- Lifts a valve plate, or leaves it shut, as a toothed sleeve turns round the shaft. Datum: the plate's upper face.
- Valve plate: its stem is 8 mm across with a round tip 14.7 mm up. A neck, 5 mm across and 3.6 mm wide, is centred at 7.5 mm. The plate must hang loosely so that it settles flat. On a landing the shaft must turn easily on the stem's tip, clear of the plate.
- Toothed sleeve: 16 mm bore, with eight teeth at each end. Two hardened pins, 4 mm across and 26 mm long, engage them at 20.5 and 62.5 mm. The lower pin lags the upper by 22.5 degrees.
- Load: about 7 N on a landing, at each pick-up and each release.
- Dusty, damp air; greased teeth.
- 200 a year.

The pins take the wear, so the shaft itself can be plain 304 bar, turned to 15.7 mm. That leaves 0.15 mm a side in the toothed sleeve. It is 70 mm long, which leaves metal above the upper pin.

The two pin holes are drilled and reamed in a jig, because their 42 mm spacing and 22.5 degree offset decide which tooth each pin meets. They are 3.98 mm, a press fit for hardened 4 mm pins, so nothing else need hold them.

The lower end has an 8.2 mm socket, 13 mm deep. The drill's conical point rests on the stem's round tip, a small contact that turns easily, and the end face then stays 0.5 mm off the plate. A cross hole 7 mm up takes two short 3 mm pins that reach into the stem's neck. They have 0.6 mm of play there, so the plate can tilt and settle.

The model, in CadQuery:

```python
"""Valve shaft. The lower pin lags the upper by half a tooth.

z = 0 is the shaft's lower end, 0.5 mm above the valve plate's upper face.
"""

from math import radians, tan
import cadquery as cq

STEM_D = 8
NECK_Z = 7
SHAFT_D, SHAFT_L, SHAFT_SOCKET, PIN_Z, PIN_SPACING = 15.7, 70, 13, 20, 42
PIN_D = 4
TEETH = 8

SOCKET_R = STEM_D / 2 + 0.1
SOCKET_POINT = SHAFT_SOCKET + SOCKET_R * tan(radians(20))
SHAFT_PROFILE = [
    (SOCKET_R, 0.3), (SOCKET_R + 0.3, 0),
    (SHAFT_D / 2 - 0.5, 0), (SHAFT_D / 2, 0.5),
    (SHAFT_D / 2, SHAFT_L - 1), (SHAFT_D / 2 - 1, SHAFT_L),
    (0, SHAFT_L), (0, SOCKET_POINT), (SOCKET_R, SHAFT_SOCKET)]
SHAFT_HOLES = ((PIN_D, PIN_Z, -180 / TEETH), (PIN_D, PIN_Z + PIN_SPACING, 0), (3, NECK_Z, 0))  # diameter, height, turn

shaft = cq.Workplane("XZ").polyline(SHAFT_PROFILE).close().revolve(360, (0, 0), (0, 1))
for d, z, turn in SHAFT_HOLES:
    hole = (
        cq.Workplane("YZ", origin=(0, 0, z))
        .circle(d / 2 - 0.01)
        .extrude(SHAFT_D, both=True)
        .rotate((0, 0, 0), (0, 0, 1), turn)
    )
    shaft = shaft.cut(hole)

result = shaft
```
